When a pallet reaches the heel of a stacker's forks, it must push back a small plate that tells the truck to stop. The plate rides on two sprung guide pins, tapped M4 at their ends, 60 mm either side of the centre line and 60 mm above the forks, which give 8 mm of travel and press with about 45 N at its end; a solid stop, 156 mm wide and 40 mm high, then takes the load. An inductive switch with 6 mm range looks at the plate midway between the pins, from 10 mm away at rest and 2 mm at full travel. The pallet's deck is 1,100 mm wide and 24 mm thick, lies on the forks, which start 100 mm either side of the centre line, and may arrive skewed. Make 200 a year, for dry indoor use.

The edge of a skewed deck meets one end of the plate first. If the plate were as wide as the stop, that end would lie 18 mm outside the pins, and a push there could jam them. So the plate is a tee: a tongue only 50 wide reaches down to the deck, and the push always falls between the pins.

The crossbar, 144 x 24 mm, joins the pins and gives the switch a steel target at their height. The tongue hangs between the forks, so it can't scrape them. It ends 2 mm above the level of their tops, and faces 22 mm of the deck's 24 mm.

Mild steel works for the inductive switch. At 4 mm the plate is thick enough to sink two M4 countersunk heads flush, so nothing catches the pallet. It needs no more strength, because the solid stop backs the tongue at full travel. Laser cutting gives the whole outline, with 6 mm corners; countersinking and black paint are the only other work.

The part in build123d (millimetres):

```python
"""Heel paddle. A tee: only the narrow tongue reaches down to the pallet's deck, so that a skewed pallet too presses between the pins."""

from build123d import *

SIDES = (-1, 1)  # right, left
UP = (0, 0, 1)
DOWN = (0, 0, -1)
AHEAD = (1, 0, 0)
LEFT = (0, 1, 0)
CUT = Mode.SUBTRACT
CLEAR = {3: 3.4, 4: 4.5, 5: 5.5, 6: 6.6, 8: 9, 10: 11, 12: 13.5, 16: 17.5}  # ISO 273, medium


def at(point, way=UP):
    """A place whose z axis points that way; a screw there has its head on that side."""
    way = Vector(way).normalized()
    across = Vector(LEFT) if abs(way.X) > 0.7 else Vector(AHEAD)
    return Plane(point, x_dir=across - way * across.dot(way), z_dir=way).location


def within_each(places, place):
    return [each * place for each in places]


HEEL_X = -300
HEEL_STOP_T = 12
PADDLE_T = 4
PADDLE_STROKE = 8
PADDLE_PINS_AT = (60, 60)
PADDLE_X, PADDLE_TONGUE, PADDLE_RIM = HEEL_X - HEEL_STOP_T - PADDLE_STROKE, 50, 12
HEEL_GUIDES = [at((HEEL_X, side * PADDLE_PINS_AT[0], PADDLE_PINS_AT[1]), AHEAD) for side in SIDES]


def boss(d, z0, z1, places=(Location(),), mode=Mode.ADD):
    with Locations(*[place * Pos(0, 0, (z0 + z1) / 2) for place in places]):
        Cylinder(d / 2, abs(z1 - z0), mode=mode)


def holes(places, d, depth=30, start=0):
    """Holes along the shanks of the screws that stand at those places."""
    boss(d, -start, -depth, places, CUT)


def countersinks(places, d, depth, sunk=0):
    """For ISO 10642 heads, flush or that far under the face."""
    with Locations(*within_each(places, Pos(0, 0, sunk))):
        Cone(0.1, 1.12 * d + sunk, 1.12 * d + sunk - 0.1, align=(Align.CENTER, Align.CENTER, Align.MAX), mode=CUT)
    holes(places, CLEAR[d], depth)


def outline(corners, radius=0):
    """A face through corners (u, v) or (u, v, radius)."""
    with BuildSketch() as sketch:
        Polygon(*[corner[:2] for corner in corners], align=None)
        for corner in corners:
            if size := (corner[2] if len(corner) > 2 else radius):
                fillet(sketch.vertices().sort_by_distance((*corner[:2], 0))[0], size)
    face = sketch.face()
    return face if face.normal_at().Z > 0 else -face


PADDLE_SCREWS = [guide * at((0, 0, PADDLE_X - PADDLE_T - HEEL_X), DOWN) for guide in HEEL_GUIDES]

reach, level = PADDLE_PINS_AT[0] + PADDLE_RIM, PADDLE_PINS_AT[1]
half = [(PADDLE_TONGUE / 2, 2), (PADDLE_TONGUE / 2, level - PADDLE_RIM), (reach, level - PADDLE_RIM), (reach, level + PADDLE_RIM)]
with BuildPart() as paddle:
    with BuildSketch(Plane.YZ.offset(PADDLE_X - PADDLE_T)):
        add(outline(half + [(-y, z) for y, z in half[::-1]], 6))
    extrude(amount=PADDLE_T)
    countersinks(PADDLE_SCREWS, 4, PADDLE_T)

result = paddle.part
```
